Two of these hold a bent wire spring under a 2 mm steel plate, so 4,000 are needed a year. Heights count down from the plate's underside.

Against the plate lies an ISO 7089 M4 washer, 0.8 mm thick with a 4.3 mm bore. Below it the 2 mm wire runs round the rivet, from 0.8 to 2.8 mm down, with an inside bend radius of 2.05 mm. The wire must not drop off, yet must be free to flex and turn a little. The spring's leg loads the nearer rivet with about 95 N sideways, at the wire's mid-height.

There is 5.1 mm of room below the plate and 1.4 mm above it. The joint is never undone. Dry indoor air.

The wire's bend leaves room for a 4 mm shank, with 0.05 mm to spare in radius. The shank is 3 mm long: 0.8 for the washer, 2 for the wire and 0.2 of play. An ISO 7089 M4 washer may be 0.9 mm thick, which makes a stack of 2.9 mm. A shank of 2.85 mm would be 0.05 mm too short for it, and setting the rivet would clamp the spring. At 3 mm there is still 0.1 mm of play with the thickest washer, and the head ends 4 mm below the plate, within the room there.

An 8 mm head, 1 mm thick, reaches 4 mm from the axis. The wire's centre runs at 3.05 mm, so the head holds the wire from below. At the other end the shank steps to a 3.2 mm tail, whose shoulder stops on the plate. The tail is set to 4.4 mm diameter and 0.5 mm height, within the room above.

95 N at 1.8 mm gives 171 Nmm, or 53 MPa in the tail. That allows C10C, which rivets easily. The piece is turned and zinc plated.

CAD program (CadQuery, mm):

```python
"""Kick rivet, drawn with its tail set. Z points up, and the plate's underside is at z = 1."""

import cadquery as cq

T = 1
LEVER_Z = -1.8
DOUBLER_T = 2
KICK_PIN = 4
KICK_TAIL = 3.2

result = (
    cq.Workplane("XY", origin=(0, 0, LEVER_Z - 1.2))
    .circle(8 / 2)
    .extrude(1)
    .faces(">Z")
    .workplane()
    .circle(KICK_PIN / 2)
    .extrude(T - LEVER_Z + 0.2)  # leaves 0.1 of play with the thickest washer
    .faces(">Z")
    .workplane()
    .circle(KICK_TAIL / 2)
    .extrude(DOUBLER_T)
    .faces(">Z")
    .workplane()
    .circle(4.4 / 2)
    .extrude(0.5)
)
```
